So that a microscope's stage does not sink, a spring washer brakes the coarse focus shaft, and this bush both carries that 6 mm steel shaft on the far side of the arm and holds the adjusting collar behind the washer. From the middle of the arm outward, a 10 mm collar on the shaft bears against the bush at 14 mm, the cast aluminium wall with its 12 mm bore lies from 17.6 to 22 mm, and the adjusting collar, with an M16 x 1 internal thread from 23.5 to 29.6 mm, a 15 mm bore beyond it and a closed end at 31.1 mm, must be able to back off 0.5 mm toward the arm until the washer is slack. The washer's 110 N presses the adjusting collar inward and pulls the shaft outward, and its friction turns on the bush with 142 N mm; 20,000 a year, greased.

Both ends of the washer's force meet in this piece: the shaft's collar pushes outward on its inner end, and the adjusting collar pushes inward on its thread. The 110 N thus squeezes the bush and does not pull it out of the arm. On the ring under the shaft's collar this is 110 / 50 mm² = 2.2 MPa, easy for greased brass C360.

The bush is turned from bar. Its seat, 12.04 mm, is pressed into the 12 mm bore with 0.04 mm of interference, which also resists the friction torque, and a taper leads it in. A 17 mm flange sets the depth. It is only 1 mm thick, which leaves the adjusting collar 0.5 mm to back off. The bush's outer end is at 29 mm for the same reason: an end at 29.5 mm would stop the adjusting collar after 0.2 mm, where the edge of the collar's 15 mm bore, at 29.6 mm, meets a chamfer that is 15 mm wide at 29.4 mm. On this bush the chamfer starts at 28.4 mm and is 15 mm wide at 28.9 mm, so the edge, backed off fully to 29.1 mm, stays 0.2 mm clear of it.

The M16 x 1 thread runs from 24.6 to 29 mm, with a 14.5 mm relief behind it for the threading tool. A tenth of a turn changes the washer's height by 0.1 mm. The bore, 6.07 mm, is reamed in one chucking with the seat, so the shaft runs true to the arm.

The model, in CadQuery:

```python
"""Tension bush."""

import cadquery as cq

TIGHT = 0.04
ARM_Y = 22
SHAFT_D = 6
BUSH_D = 12
BUSH_END = 14
TENSION_THREAD = (16, 1)

BUSH_PLAY = 0.07
BUSH_BORE = SHAFT_D + BUSH_PLAY
BUSH_FOOT = [(BUSH_D + TIGHT, ARM_Y), (BUSH_D + TIGHT, BUSH_END + 0.5), (BUSH_D - 1, BUSH_END)]
TENSION_BUSH = [(14.8, 29), (TENSION_THREAD[0], 28.4), (TENSION_THREAD[0], 24.6), (14.5, 24.6), (14.5, 23), (17, 23), (17, ARM_Y), *BUSH_FOOT]

outside = TENSION_BUSH
inside = [(BUSH_BORE, BUSH_END), (BUSH_BORE, TENSION_BUSH[0][1])]

result = (
    cq.Workplane("XZ")
    .polyline([(d / 2, z) for d, z in outside + inside])
    .close()
    .revolve(360, (0, 0, 0), (0, 1, 0))
)
```
